A swivel castor has to bolt under the leg of a heavy welding table, with its bearing hub standing up inside the leg. This part joins hub to leg. Positions are from the swivel axis.
- Leg: a flat foot plate, 158 x 111 mm, with a 56 mm opening on the axis and four M8 bolts at x ±64, y ±40.
- Hub: 54 mm in diameter, passing upward through the part. A collar 58 mm in diameter seats against its underside.
- Load: 5.6 kN upward from a wheel 52.5 mm off the axis, in any direction as the castor turns.
- Any thickness here adds to the castor's height, which must stay low.
- The castor runs on old concrete, in grinding grit.
- 800 a year.

Most of the load needs no thickness here. The hub's 58 mm collar overlaps the rim of the leg's 56 mm opening, so the upward push goes almost straight through into the foot plate.

What bends the plate is the wheel's offset. The hub tips about its collar's edge, and the two far bolts hold it with 5.6 kN x 23.5 / 93 = 1.4 kN. They pull 35 mm from the collar, across a plate 111 mm wide. At 4.76 mm thick that gives about 120 MPa, well within S355, and adds little height.

The outline follows the foot plate, 158 x 111 mm. Four 9 mm holes clear the M8 bolts, and a 54.2 mm hole centres the hub with 0.1 mm a side before it is welded. The blank is laser-cut, tumbled, and zinc-plated after welding.

The model, in FreeCAD:

```python
"""Swivel plate."""

import FreeCAD as App
import Part
from FreeCAD import Vector

CASTOR_T = 4.76
PLAY = 0.2  # on the hub's diameter, so 0.1 a side
CLEAR = {8: 9, 10: 11, 12: 13.5}  # clearance holes
FOOT_L, FOOT_W, FOOT_BOLTS = 158, 111, (128, 80)
HUB_D = 54
length = FOOT_L
width = FOOT_W
thickness = CASTOR_T
pattern = FOOT_BOLTS
bolt = 8
centre_hole = HUB_D + PLAY

plate = Part.makeBox(length, width, thickness, Vector(-length / 2, -width / 2, 0))
corners = [e for e in plate.Edges if e.BoundBox.ZLength > thickness / 2]
plate = plate.makeFillet(2, corners)

holes = [
    Part.makeCylinder(CLEAR[bolt] / 2, thickness, Vector(x, y, 0))
    for x in (-pattern[0] / 2, pattern[0] / 2)
    for y in (-pattern[1] / 2, pattern[1] / 2)
]
holes.append(Part.makeCylinder(centre_hole / 2, thickness))

result = plate.cut(holes)
Part.show(result)
```
